One plate closes each end of a drone's battery bay and hangs half of the 45 kg of packs from the hub, up to 400 N in a hard climb; 200 are needed a year, for damp outdoor use, and the packs need cooling air. With x from the middle and z from the arms' plane, M4 screws join it to rail ends at x = ±98, z = -46.4 and at x = ±98 and ±250, z = -265.7, and the bay's floor ends at z = -275; pack connectors take M3 screws at x = ±274, z = -202 and -238. At z = -60 the front end carries a camera on a rail, which has an 8.2 mm cable hole at x = 0 and M3 screws at x = ±8.5 and ±76, and the rear end a 16 mm stop button at x = -44.

The load is small for so wide a plate. Its two upper screws carry 200 N each, and on 2 mm of laminate that is 25 MPa of bearing pressure. Phenolic laminate takes this, does not rust, and insulates beside the battery connectors. It is routed in one setting, outline and holes together.

The front and rear ends use the same plate. It has the holes for both the camera and the stop button, so there is one spare to stock.

Seven upright slots, 25 mm wide and 121 mm long, let air through to the packs and save mass. Of the 33 mm strips between them, one on each side runs straight from the upper rail to the lower one at x = ±98, along the pull; the pull of the outer rails, at x = ±250, reaches the upper screws through the solid plate round the slots. The sides slope out from 494 mm wide at the top to 566 mm, where the connectors' screws need the width.

The model, in CadQuery:

```python
"""Bay plate. Drawn flat: its y is the aircraft's height over the arms."""

import cadquery as cq

BOTH = (1, -1)
CLEAR = {3: 3.4, 4: 4.5, 5: 5.5, 6: 6.6, 8: 9}
PLATE_T = 1.9
HUB_GAP = 76.2  # between the two plates of the hub, which the bay hangs from
DECK_Z = HUB_GAP / 2 + PLATE_T  # from the arms' plane to either hub plate's outer face
BAY_SIDE = [(247, -40.5), (283, -158), (283, -275)]
BAY_T = 2
FLOOR_T = 3
SLOT_COUNT, SLOT_PITCH, SLOT_W, SLOT_Z = 7, 58, 25, (-218, -97)
RAIL = (7.938, 12.7)
TOP_RAIL_X = 98
OUTER_RAIL_X = 250
PLUG_AT = (282, -220)
PLUG_SCREW = (-8, 18)
CAMERA_Z = -60
CAMERA_BOLT_X = 76
CAMERA_SCREW_X = 8.5
CAMERA_HOLE = 8.2
SWITCH_X = -44
SWITCH_D = 16
FLOOR_Z = BAY_SIDE[-1][1] + FLOOR_T
RAIL_Z = (-DECK_Z - RAIL[1] / 2, FLOOR_Z + RAIL[1] / 2)
FLOOR_RAIL_X = (TOP_RAIL_X, OUTER_RAIL_X)
CORNERS = [(sx, sy) for sx in BOTH for sy in BOTH]
RAIL_AXES = [(s * TOP_RAIL_X, RAIL_Z[0]) for s in BOTH] + [(s * x, RAIL_Z[1]) for x in FLOOR_RAIL_X for s in BOTH]
PLUG_SCREWS = [(sx * (PLUG_AT[0] + PLUG_SCREW[0]), PLUG_AT[1] + sz * PLUG_SCREW[1]) for sx, sz in CORNERS]


def mirrored(half):
    """A whole outline from its half at positive first coordinates."""
    return half + [(-u, v) for u, v in reversed(half) if u]


holes = [(CLEAR[4], RAIL_AXES), (CLEAR[3], PLUG_SCREWS), (CAMERA_HOLE, [(0, CAMERA_Z)]), (SWITCH_D + 0.2, [(SWITCH_X, CAMERA_Z)])]
holes += [(CLEAR[3], [(s * x, CAMERA_Z) for s in BOTH for x in (CAMERA_SCREW_X, CAMERA_BOLT_X)])]

plate = cq.Workplane("XY").polyline(mirrored(BAY_SIDE[::-1])).close().extrude(BAY_T).edges("|Z").fillet(6)
slots = (
    cq.Workplane("XY")
    .center(0, sum(SLOT_Z) / 2)
    .rarray(SLOT_PITCH, 1, SLOT_COUNT, 1)
    .slot2D(SLOT_Z[1] - SLOT_Z[0], SLOT_W, 90)
    .extrude(BAY_T)
)
plate = plate.cut(slots)
for d, places in holes:
    plate = plate.cut(cq.Workplane("XY").pushPoints(places).circle(d / 2).extrude(BAY_T))

result = plate
```
